Technicians plug into an outdoor robot through a service port in its side wall. This part closes the port against rain and is opened by hand, without tools.

- The opening in the 3 mm wall is 128 x 58 mm with 26 mm corner radii. The wall leans back 6.5°.
- Depths are from the wall's outside. Behind the wall stands a rigid cup, 120.6 x 50.6 mm inside with 22.3 mm corners. A groove 0.3 mm deep and 2.4 mm wide runs all round it, centred 9 mm deep.
- A socket in the cup reaches up to 14 mm deep.
- It should lie flush, except for what the fingers need.
- Rain, sun and hundreds of openings.
- Needed: 60 a year.

A plug that seals by its own spring needs no hinge, latch or separate gasket. I mould it in soft TPE; at this volume an aluminium tool is enough.

A 3 mm plate fills the opening flush, with 0.8 to 0.9 mm of gap all round so that it never jams in the wall. Behind it a hollow lip runs 9 mm into the cup and ends 12 mm deep, 2 mm short of the socket. The lip is 3 mm thick at its root, with 2° of draft inside, and narrows at its end to find the cup.

A bead 0.6 mm high sits on the lip at the groove's depth. The groove takes half of it; the other half stays squeezed and seals. TPE is soft enough to strip such a bead from the tool. A finger tab, 32 mm wide and 11 mm high, stands at the lower edge.

CAD program (CadQuery, mm):

```python
"""Port flap."""

import math
import cadquery as cq

WALL = 3  # formed and printed covers
PORT = (128, 58, 26)
PORT_TAB = (32, 11)
PORT_BORE, PORT_LIP, PORT_BEAD, PORT_BEAD_Z = 3.7, (3, 9), 0.6, -9  # the cup's inside, in from the outline; the flap's lip and its bead


def tan(degrees):
    return math.tan(math.radians(degrees))


def oblong(width, length, r, at=(0, 0, 0)):
    return cq.Sketch().rect(width, length).vertices().fillet(r).moved(cq.Location(at))


def inset(z, by):
    """The port's outline at a level, moved inward; its radii keep their centres."""
    width, length, r = PORT
    return oblong(width - 2 * by, length - 2 * by, r - by, (0, 0, z))


def taper(*outlines):
    """Lofts through outlines, each at its own level."""
    return cq.Workplane("XY").placeSketch(*outlines).loft(ruled=True)


def make_port_flap():
    """A soft plug in the service port: the bead round its lip snaps in and seals, and a finger tab stands at its lower edge."""
    (thick, length), tab_y = PORT_LIP, 3.5 - PORT[1] / 2
    end, slope = -WALL - length, tan(2)
    cover = taper(inset(-WALL, 0.8), inset(0, 0.9))
    lip = taper(inset(end, PORT_BORE + 0.8), *port_bead(PORT_BEAD), inset(-WALL, PORT_BORE))
    hollow = taper(inset(end, PORT_BORE + thick - length * slope), inset(-WALL, PORT_BORE + thick))
    tab = taper(
        oblong(PORT_TAB[0], 3.4, 1.5, (0, tab_y, 0)),
        oblong(PORT_TAB[0] / 2, 2.6, 1.1, (0, tab_y, PORT_TAB[1])),
    )
    return cover.union(lip).cut(hollow).union(tab)


def port_bead(high):
    """The levels of the flap's bead."""
    return [inset(PORT_BEAD_Z + z, PORT_BORE - out) for z, out in ((-1.2, 0), (0, high), (1.2, 0))]


result = make_port_flap()
```
